Background: the lower leg of a lunar walker holds a sprung piston that ends in the foot. This part is the outer member between the knee fitting and the piston's guide.

Measured from its upper end, where it meets the knee fitting's 32 mm shoulder:
- The knee fitting has a round spigot 28.7 mm across and 35 mm long, with a 4.1 mm rivet hole at 20 mm, parallel to the knee pin.
- The piston's head, 28.5 mm across, slides inside.
- The guide, 28.7 mm across, enters from below. Its lip closes the end at 213 mm.
- A 5 mm spring pin at 118 mm, also parallel to the knee pin, stops the piston and keeps it from turning.
- The foot's ball joint is 311 mm from the upper end, measured along the tube. Take 300 N there, square to the leg, in the knee's plane.
- Both end joints are bonded. Twelve a year.

Both spigots and the piston's head are round and close to 29 mm, so drawn tube does the job with no machining of the bore. I take 7075, 32 mm outside with a 1.5 mm wall. The bore is 29 mm, which leaves 0.15 mm of glue round both bonded spigots and 0.25 mm round the piston's head.

The saw cuts it to 213 mm. Two cross holes follow: 4.1 mm at 20 for the rivets, and a reamed 5 mm at 118, so that the spring pin grips.

The bare tube starts where the knee spigot ends, at 35 mm. There 300 N x 0.276 m = 83 N m gives about 79 MPa, far under what 7075 bears. Both holes run parallel to the knee pin, so they lie on the neutral line of that bending and cost little strength. Anodising protects the surface.

The part in CadQuery (millimetres):

```python
"""Shank tube."""

import cadquery as cq

RIVET_HOLE = 4.1
TUBE_RIVET = 20
FORK_SHOULDER = 50
SHANK_D = 32
SHANK_WALL = 1.5
SHANK_TUBE_END = 263
STOP_PIN = 5
STOP_PIN_AT = 168

tube = (
    cq.Workplane("YZ")
    .circle(SHANK_D / 2)
    .circle(SHANK_D / 2 - SHANK_WALL)
    .extrude(SHANK_TUBE_END - FORK_SHOULDER)
)
rivet_hole = (
    cq.Workplane("XY")
    .center(TUBE_RIVET, 0)
    .circle(RIVET_HOLE / 2)
    .extrude(SHANK_D, both=True)
)
stop_pin_hole = (
    cq.Workplane("XY")
    .center(STOP_PIN_AT - FORK_SHOULDER, 0)
    .circle(STOP_PIN / 2)
    .extrude(SHANK_D, both=True)
)

result = tube.cut(rivet_hole).cut(stop_pin_hole)
```
